- Lower half of the panel that closes an exoskeleton's backpack toward the wearer.
- Coordinates: x forward, y up from the hips' side-swing axis, z from the middle.
- Backpack shell: rim in the plane x = -130. Half widths: 88 at y 33, 133 at y 55, 147 at y 90, 151 from y 145 to 210. Tapping screws, 2.9 mm, enter it at y 120 and 230, z ±141.
- The upper half of the panel meets this one at y = 240.
- Straps and a foam pad lie against the plane x = -114. The pad is 190 wide, runs from y 130 to 360 across both halves, and takes the push of the wearer's back.
- Two underarm straps are screwed on at y 104, z ±104, each by two 2.9 mm tapping screws 20 mm apart. Each pulls forward with up to 75 N.
- The panel comes off for service.
- 60 a year.

The outline follows the shell's curved rim, and behind the face there is only air and wiring. A printed PA12 tray fits: a 2.5 mm face, 16 mm in front of the rim, with side walls that round in toward the wearer so no hard edge meets the back.

The strap screws need more than 2.5 mm of plastic. Behind each of the four holes stands an 8 mm boss, which gives about 9 mm of thread for a pull of some 38 N a screw. One rib, 2 mm thick and 250 long, crosses the panel at y = 160 and stiffens the wide face above the straps.

That rib alone is too little for the pad. The two straps' 150 N press the pack against the back, and by the pad's length some 72 N of it falls on this half, next to a seam edge that is free between the side walls. Taken as a beam 110 wide and 282 long, face and rib (570 mm⁴, PA12 at 1700 MPa) would bend in by some 28 mm. So a second rib runs along the seam, at y = 236 from side wall to side wall, 4 mm thick and 13 mm deep behind the face; with it the section has some 3780 mm⁴, which brings the bend down to about 4 mm. It ends 0.5 mm in front of the shell's rim.

The four fixing screws run through 9 mm posts and sink into 6 mm holes almost down to the rim. Short screws then suffice, and their heads lie well below the face. The seam edge stops 0.15 mm short of y = 240, so the two halves never press on each other.

CAD program (build123d, mm):

```python
"""Lower back panel."""

import math
from bisect import bisect
from functools import cache
from itertools import accumulate
from build123d import *

def sin(degrees):
    return math.sin(math.radians(degrees))


def cos(degrees):
    return math.cos(math.radians(degrees))


def grid(xs, ys):
    return [(x, y) for x in xs for y in ys]


def about(middle, half):
    return (middle - half, middle + half)


PILOT = 2.2
PACK = [(33, 88, 66), (39, 112, 98), (55, 133, 122), (90, 147, 134), (145, 151, 138), (210, 151, 136), (285, 146, 127), (349, 139, 112), (390, 129, 95), (413, 113, 74), (424, 92, 52), (428, 62, 34)]
PACK_RIM = -130
PACK_WALL = 2.5
PANEL_T = 16
PANEL_SEAM = 240
PANEL_SCREWS = [*grid((120, *about(PANEL_SEAM, 10)), (-141, 141)), *grid((385,), (-122, 122))]
ANCHORS, ANCHOR_PITCH = [(386, 29), (104, 104)], 20
CUT = Mode.SUBTRACT


def rounding(before, corner, after):
    """Start, middle and end of the arc that rounds a corner (x, y, radius)."""
    a, p, b = (Vector(*q[:2]) for q in (before, corner, after))
    if len(corner) < 3 or not corner[2]:
        return [p]
    u, v = (a - p).normalized(), (b - p).normalized()
    half = u.get_angle(v) / 2
    run = corner[2] * cos(half) / sin(half)
    return [p + u * run, p + (u + v).normalized() * (corner[2] / sin(half) - corner[2]), p + v * run]


def outline(*corners):
    """A face through corners (x, y) or (x, y, radius)."""
    arcs = [rounding(corners[k - 1], c, corners[(k + 1) % len(corners)]) for k, c in enumerate(corners)]
    edges = []
    for arc, following in zip(arcs, arcs[1:] + arcs[:1]):
        if len(arc) == 3:
            edges.append(Edge.make_three_point_arc(*arc))
        if (following[0] - arc[-1]).length > 1e-6:
            edges.append(Edge.make_line(arc[-1], following[0]))
    return Face(Wire(edges))


def rect(xs, ys, radius=0):
    return outline((xs[0], ys[0], radius), (xs[1], ys[0], radius), (xs[1], ys[1], radius), (xs[0], ys[1], radius))


def centred(width, height, radius=0, at=(0, 0)):
    return rect(about(at[0], width / 2), about(at[1], height / 2), radius)


def disc(diameter, at=(0, 0)):
    return Face(Wire.make_circle(diameter / 2, Plane((*at, 0))))


def plane_at(axis, value):
    """Sketches across z take (x, y), across y (x, z), across x (y, z)."""
    return {"z": Plane.XY.offset(value), "y": Plane.XZ.offset(-value), "x": Plane.YZ.offset(value)}[axis]


WAY = {"x": Vector(1, 0, 0), "y": Vector(0, 1, 0), "z": Vector(0, 0, 1)}


def pad(sketches, start, end, axis="z", mode=Mode.ADD):
    """Extrudes one sketch, or several, from start to end along an axis."""
    faces = [plane_at(axis, start) * s for s in (sketches if isinstance(sketches, list) else [sketches])]
    extrude(faces, amount=end - start, dir=WAY[axis], mode=mode)


def pocket(sketches, start, end, axis="z"):
    pad(sketches, start, end, axis, CUT)


def bosses(points, diameter, start, end, axis="z"):
    pad([disc(diameter, p) for p in points], start, end, axis)


def holes(points, diameter, start, end, axis="z"):
    pocket([disc(diameter, p) for p in points], start, end, axis)


def eased(rows, at):
    """A row between the given ones, on curves through them that never overshoot."""
    rates = [[(v - u) / (b[0] - a[0]) for u, v in zip(a, b)] for a, b in zip(rows, rows[1:])]
    slopes = [rates[0], *([2 * p * q / (p + q) if p * q > 0 else 0 for p, q in zip(a, b)] for a, b in zip(rates, rates[1:])), rates[-1]]
    k = min(max(bisect([r[0] for r in rows], at) - 1, 0), len(rows) - 2)
    h = rows[k + 1][0] - rows[k][0]
    t = (at - rows[k][0]) / h
    return [(1 + 2 * t) * (1 - t) ** 2 * a + t * (1 - t) ** 2 * h * p + t * t * (3 - 2 * t) * b + t * t * (t - 1) * h * q for a, b, p, q in zip(rows[k], rows[k + 1], slopes[k], slopes[k + 1])][1:]


def pack_rows(inset, count=30):
    """The backpack's rows at even steps along its outline."""
    run = [0, *accumulate(math.dist(a, b) for a, b in zip(PACK, PACK[1:]))]
    middle, half = (PACK[0][0] + PACK[-1][0]) / 2, (PACK[-1][0] - PACK[0][0]) / 2
    rows = [eased([(s, *row) for s, row in zip(run, PACK)], run[-1] * k / (count - 1)) for k in range(count)]
    return [(middle + (y - middle) * (1 - inset / half), w - inset, d - inset) for y, w, d in rows]


def panel_outline(x, inset):
    side = [(y, w) for y, w, _ in pack_rows(inset)]
    right, left = ([Vector(x, y, s * w) for y, w in side] for s in (1, -1))
    return Wire([Edge.make_spline(right), Edge.make_line(right[-1], left[-1]), Edge.make_spline(left[::-1]), Edge.make_line(left[0], right[0])])


ANCHOR_HOLES = [(y, side * z + k) for y, z in ANCHORS for side in (1, -1) for k in about(0, ANCHOR_PITCH / 2)]


@cache
def back_panel():
    front = PACK_RIM + PANEL_T
    with BuildPart() as panel:
        add(Solid.make_loft([panel_outline(PACK_RIM + x, inset) for x, inset in ((0, 0.3), (6, 0.6), (12, 2.6), (PANEL_T, 7))]))
        add(Solid.make_loft([panel_outline(PACK_RIM + x, inset) for x, inset in ((-1, 2.8), (6, 3.2), (10, 4.6), (PANEL_T - PACK_WALL, 8))]), mode=CUT)
        bosses(PANEL_SCREWS, 9, PACK_RIM, front - 2, "x")
        holes(PANEL_SCREWS, 3.2, PACK_RIM, front, "x")
        holes(PANEL_SCREWS, 6, PACK_RIM + 3, front, "x")
        bosses(ANCHOR_HOLES, 8, front - 9, front - 1, "x")
        holes(ANCHOR_HOLES, PILOT, front - 9, front, "x")
        pad([centred(2, 250, 0, (y, 0)) for y in about(PANEL_SEAM, 80)], front - 10, front - 1, "x")  # ribs
        pad(outline(*[(front - x, side * z) for side in (1, -1) for x, z in ((1, 120), (13, 120), (22, 60))[::side]]), ANCHORS[0][0] - 6, ANCHORS[0][0] - 3, "y")  # a rib of the upper half, which is cut off below
        pad(outline(*[(front - x, side * z) for side in (1, -1) for x, z in ((1, 142.5), (6, 147), (15.5, 148.5))[::side]]), PANEL_SEAM - 6, PANEL_SEAM - 2, "y")  # the seam's rib, whose ends run into the side walls
    return panel.part


way = -1

with BuildPart() as half:
    add(back_panel())
    split(bisect_by=Plane((0, PANEL_SEAM + way * 0.15, 0), z_dir=(0, way, 0)))

result = half.part
```
